- Anchors a servo's electric lead and keeps it away from a moving solenoid plunger. 800 a year.
- Datum: the middle of the servo in x and y; z from the rear frame's surface.
- Rear frame: M3 screws come up through it at (8.2, −19.5) and (16.2, −19.5). A notch for a swinging pin begins at y −26.9.
- Plunger: along y at x 14, z 13.5; its spring seat is 16 mm across.
- Solenoid: stands on the rear frame, with its front face at y −11.5.
- Lead: 5 mm, along z at (27.6, −20), held by a 6.4 mm wide P-clip. Above the clip it leans over to the cover's grommet, which begins at (24, −20), z 30.5. The clip's flat lies at x 24.2, with its M3 screw at y −28, z 12.6.
- Load: 40 N pull along the lead, plus twist.
- Dry, under a cover, in a tail bay with damp air.

Between the spring seat, which reaches x 22, and the clip at 24.2 there is room for thin sheet only. A 1.5 mm steel angle fits and leaves 0.7 mm to the seat. It is laser-cut, bent once and zinc-plated.

The 20 mm foot lies under the plunger, where no nut could be reached. The screws therefore come from below into M3 threads in the foot, three turns deep. As the lead leans above the clip, a 40 N pull passes 14.7 mm from the nearer screw and bends the foot there at about 140 MPa. The softest DC01 sheet begins to yield at that, but only at its skin: the foot gives way at about half as much pull again.

The foot is only 14 mm wide, as it must fit between the solenoid and the notch. The clip's screw lies beyond that edge, so the upright widens to 19.5 mm from 5.5 mm up, clear of the bend. At 18.5 mm high it also works as a wall between lead and plunger.

Above the clip the lead leans back over this wall. When taut it passes a sharp top edge by less than 0.2 mm, and in vibration such an edge can chafe it. On the lead's side the edge is therefore rounded to a radius of 0.5 mm, before plating. That leaves just over 0.25 mm, and a lead that still touches in vibration meets a round edge.

The model, in FreeCAD:

```python
"""Lead bracket."""

import math

import FreeCAD as App
import Part
from FreeCAD import Vector

M3 = 3
CARRIER_Z = 23
CARRIER_T = 6
MOTOR_FACE = CARRIER_Z + CARRIER_T
PIVOT_PLAY = 0.1
PIVOT_FLANGE_T = 2
FRAME_T = 3.2
FRAME_Z = MOTOR_FACE + 2 * PIVOT_PLAY + PIVOT_FLANGE_T
FRAME_REAR = FRAME_Z + FRAME_T
WALL_X, WALL_Y, WALL_T, WALL_BEND, WALL_W, WALL_H, WALL_RELIEF = 24.2, -12.5, 1.5, 1.5, 19.5, 18.5, 5.5
WALL_FOOT, WALL_FOOT_W = 20, 14
WALL_ROUND = 0.5  # top edge on the lead's side, rounded before plating so that it can't chafe the lead
WALL_SCREWS = [(WALL_X - back, WALL_Y - WALL_FOOT_W / 2) for back in (8, 16)]
P_CLIP_BORE = 4.8
P_CLIP_T = 1
P_CLIP_SCREW = 8
P_CLIP_Z = 47
LEAD_EXIT = (24, -20)
LEAD_CLIP = (WALL_X + P_CLIP_T + P_CLIP_BORE / 2, LEAD_EXIT[1])
CLIP_SCREW_Y = LEAD_CLIP[1] - P_CLIP_SCREW


def angle_section(x, foot, height, thickness, radius):
    """A bent strip: its leg stands with the outer face at x, and its foot points to -x."""
    outer = radius + thickness
    cx, cz = x - outer, outer  # centre of the bend
    c = math.cos(math.radians(45))
    points = [
        Vector(x - foot, 0, 0),
        Vector(cx, 0, 0),
        Vector(x, 0, cz),
        Vector(x, 0, height),
        Vector(x - thickness, 0, height),
        Vector(x - thickness, 0, cz),
        Vector(cx, 0, thickness),
        Vector(x - foot, 0, thickness),
    ]
    outer_mid = Vector(cx + outer * c, 0, cz - outer * c)
    inner_mid = Vector(cx + radius * c, 0, cz - radius * c)
    edges = [
        Part.LineSegment(points[0], points[1]).toShape(),
        Part.Arc(points[1], outer_mid, points[2]).toShape(),
        Part.LineSegment(points[2], points[3]).toShape(),
        Part.LineSegment(points[3], points[4]).toShape(),
        Part.LineSegment(points[4], points[5]).toShape(),
        Part.Arc(points[5], inner_mid, points[6]).toShape(),
        Part.LineSegment(points[6], points[7]).toShape(),
        Part.LineSegment(points[7], points[0]).toShape(),
    ]
    return Part.Face(Part.Wire(edges))


section = angle_section(WALL_X, WALL_FOOT, WALL_H, WALL_T, WALL_BEND).translated(Vector(0, WALL_Y, 0))
bracket = section.extrude(Vector(0, -WALL_FOOT_W, 0))
wall = Part.makeBox(WALL_T, WALL_W, WALL_H - WALL_RELIEF, Vector(WALL_X - WALL_T, WALL_Y - WALL_W, WALL_RELIEF))
bracket = bracket.fuse(wall).removeSplitter()

for x, y in WALL_SCREWS:
    bracket = bracket.cut(Part.makeCylinder(M3 / 2, WALL_T + 2, Vector(x, y, -1)))
bracket = bracket.cut(
    Part.makeCylinder(
        M3 / 2, WALL_T + 2, Vector(WALL_X - WALL_T - 1, CLIP_SCREW_Y, P_CLIP_Z - FRAME_REAR), Vector(1, 0, 0)
    )
)

top_edge = [
    e for e in bracket.Edges if abs(e.CenterOfMass.x - WALL_X) < 1e-4 and abs(e.CenterOfMass.z - WALL_H) < 1e-4
]
bracket = bracket.makeFillet(WALL_ROUND, top_edge)

result = bracket
Part.show(result)
```
